Near the top of a floor easel's frame, a short rail joins the two front legs and crosses behind the mast. Design that rail, for 10,000 easels a year.

Taking the rail's centre as zero:
- The legs' inner edges are at 102.4 mm left and right, closing by 8 degrees toward the top. Each has a level mortise 27.2 x 9 mm, 15 mm deep, and a 4.5 mm screw hole square to its edge, for a 4 x 60 mm wood screw that reaches 30 mm past the inner edge.
- Legs and mast are 18 mm thick, and every face must end up flush, front and back.
- The mast is 30 mm wide. Its back is cut away over 27.2 mm of height, 9 mm deep, to receive the rail.
- A steel bracket lies over the crossing at the back, with a 3.5 mm wood screw through its centre.
- One leg, centred 118 mm out, can be pushed backward with 48 N at the rail.

Because all faces are flush and the mast gives up 9 mm, the rail gives up the other 9 mm: a half lap. I notch the front over 30.2 mm, which leaves 0.2 mm of play round the mast, and let the notch run right across so a router cuts it in the same clamping as the tenons' front cheeks, before the rail is turned over for the back ones.

Between its tenons, the rail is thinnest at the lap. A push of 48 N at 118 mm gives 5.7 N m. With the rail 27 mm high and the 2.3 mm screw hole taken off, the section has 333 mm³ and sees 17 MPa, roughly a fifth of what clear pine breaks at.

The ends have tenons 8.8 mm thick, 14 mm long and the full 27 mm high, behind shoulders slanted by 8 degrees. Clearance and pilot holes in them take the legs' screws. Planed pine suits all of this and is cheap.

The model, in FreeCAD:

```python
"""Upper rail."""

from math import cos, radians, sin, tan
import FreeCAD as App
import Part
from FreeCAD import Vector

SPLAY = 8
W, T = 30, 18  # section of legs and mast; the rails are as thick
RAIL_H = 27
EDGE_R = 3
FOOT_X = 270
UPPER_AT = 1085
FIT = 0.2  # play of the tenons and of the lap
TENON_T, TENON_L = 8.8, 14  # tenons are as wide as their rail or mast
MORTISE_DEEP = TENON_L + 1
LAP = T / 2  # mast and upper rail are halved into each other
FRAME_HOLE, FRAME_PILOT, FRAME_PILOT_DEEP = 4.5, 2.8, 35  # the thread clears the tenon and bites behind the shoulder
PLATE_PILOT = 2.3


def shoulders(at):
    """The planes in which a rail at this height meets the legs, facing outward."""
    a = radians(SPLAY)
    half = FOOT_X - at * tan(a) - W / 2 / cos(a)
    return [
        App.Placement(
            Vector(side * half, 0, 0),
            App.Rotation(Vector(0, 0, 1), Vector(side * cos(a), sin(a), 0)),
        )
        for side in (-1, 1)
    ]


def batten(start, end, width=W, thick=T, radius=EDGE_R):
    """Planed stock with eased edges, along x."""
    stock = Part.makeBox(end - start, width, thick, Vector(start, -width / 2, -thick / 2))
    edges = [e for e in stock.Edges if abs(e.tangentAt(e.FirstParameter).x) > 0.9]
    return stock.makeFillet(radius, edges)


def screw_room():
    """For a frame screw: a clearance hole through the tenon, and a pilot hole behind its shoulder at z = 0."""
    cone_h = 0.3 * (FRAME_HOLE - FRAME_PILOT)
    pilot = Part.makeCylinder(FRAME_PILOT / 2, FRAME_PILOT_DEEP - cone_h, Vector(0, 0, -FRAME_PILOT_DEEP))
    cone = Part.makeCone(FRAME_PILOT / 2, FRAME_HOLE / 2, cone_h, Vector(0, 0, -cone_h))
    clearance = Part.makeCylinder(FRAME_HOLE / 2, MORTISE_DEEP)
    return pilot.multiFuse([cone, clearance])


def tenoned_rail(at):
    ends = shoulders(at)
    rail = batten(-FOOT_X, FOOT_X, RAIL_H)
    for shoulder in ends:
        waste = Part.makeBox(4 * RAIL_H, 4 * RAIL_H, FOOT_X, Vector(-2 * RAIL_H, -2 * RAIL_H, 0))
        waste.Placement = shoulder
        rail = rail.cut(waste)
    length = 2 * (ends[1].Base.x + TENON_L)
    tenons = Part.makeBox(length, RAIL_H, TENON_T, Vector(-length / 2, -RAIL_H / 2, -TENON_T / 2))
    rail = rail.fuse(tenons).removeSplitter()
    for shoulder in ends:
        room = screw_room()
        room.Placement = shoulder
        rail = rail.cut(room)
    return rail


lap = Part.makeBox(W + FIT, RAIL_H, T, Vector(-(W + FIT) / 2, -RAIL_H / 2, LAP - T / 2))
# the bracket's middle screw goes through the lap
plate_pilot = Part.makeCylinder(PLATE_PILOT / 2, 2 * T, Vector(0, 0, -T))

result = tenoned_rail(UPPER_AT).cut(lap).cut(plate_pilot).removeSplitter()
Part.show(result)
```
